Behind each upright plate of a moving bridge, two stiffeners tie the plate to its horizontal base. Design one of them. The datum is the corner where the upright's rear face meets the base's top.

- Upright: screw holes for M5 at heights 43, 132 and 221 mm.
- Base: 135 mm deep, with holes for M5 at 40 and 105 mm from the upright.
- To the sides: a key hole in the base begins 5.5 mm from the middle plane on one side, and sunk screw heads begin 5.5 mm from it on the other. Both must stay open.
- Above: a cable tray begins at 374 mm.
- Load: half of the drive's 1,180 N peak, front to back, at height 252 mm.
- Quantity: 300 a year.

The stiffener only has to be deep in the direction of travel, so a flat plate on edge is enough. It is laser-cut from 10 mm 6061-T6. The two edges that meet the upright and the base are then milled, drilled and tapped.

Ten millimetres is about all that fits between the key hole and the screw heads. It leaves 2.5 mm beside each M5 thread.

The foot is 130 mm long, nearly the whole base. The rear edge rises 61 mm, then slopes to a top 30 mm deep at 271 mm, since the bending moment falls with height.

The load gives 590 × 0.252 = 149 Nm at the foot. When it tips about its rear end, the screw at 40 mm takes most: 149,000 × 90 / (90² + 25²) = 1,540 N. That is 108 MPa in an M5 screw.

The part in build123d (millimetres):

```python
"""Gusset, drawn flat: x runs rearward from the upright's front face, y is the height over the machine's table.

The corner where the upright's rear face meets the base's top lies at x = 15, y = 104; the middle plane is z = 0.
"""

from build123d import *

LIFT = 10
PITCH = {3: 0.5, 4: 0.7, 5: 0.8, 6: 1, 8: 1.25, 10: 1.5, 12: 1}
CORE = {3: 2.5, 4: 3.3, 5: 4.2, 6: 5, 8: 6.8, 10: 8.5}
TAP_RUNOUT = 3  # pitches drilled beyond a blind thread
CAR_Z1 = 82
DECK_Z = LIFT + CAR_Z1
UPRIGHT_T = 15
BASE_T = 12
GUSSET_T = 10
GUSSET_L = 130
GUSSET_H = 271
GUSSET_HEEL = 61
GUSSET_TOP = 30
GUSSET_THREAD = 13
GUSSET_Z, GUSSET_Y = (147, 236, 325), (55, 120)
X_BRACKET_Z = 204
X_BRACKET_SCREWS = [(y, X_BRACKET_Z - 21) for y in (60, 105)]
DOWN = (Align.CENTER, Align.CENTER, Align.MAX)


def side(origin, x, normal):
    return Plane(origin=origin, x_dir=x, z_dir=normal)


def bore(plane, points, d, depth):
    """Round holes from a face inward."""
    with Locations(*[plane.location * Pos(*p) for p in points]):
        Cylinder(d / 2, depth, align=DOWN, mode=Mode.SUBTRACT)


def tapped(plane, points, m, depth, through=False):
    bore(plane, points, m, depth)
    if not through:
        bore(plane, points, CORE[m], depth + TAP_RUNOUT * PITCH[m])


def gusset_outline():
    y, z = UPRIGHT_T, DECK_Z + BASE_T
    return [(y, z), (y + GUSSET_L, z), (y + GUSSET_L, z + GUSSET_HEEL), (y + GUSSET_TOP, z + GUSSET_H), (y, z + GUSSET_H)]


chain = False

with BuildPart() as gusset:
    with BuildSketch():
        Polygon(*gusset_outline(), align=None)
    extrude(amount=GUSSET_T / 2, both=True)
    tapped(side((UPRIGHT_T, 0, 0), (0, 1, 0), (-1, 0, 0)), [(z, 0) for z in GUSSET_Z], 5, GUSSET_THREAD)
    tapped(side((0, DECK_Z + BASE_T, 0), (1, 0, 0), (0, -1, 0)), [(y, 0) for y in GUSSET_Y], 5, GUSSET_THREAD)
    if chain:
        tapped(Plane.XY.offset(GUSSET_T / 2), X_BRACKET_SCREWS, 5, GUSSET_T, through=True)

result = gusset.part
```
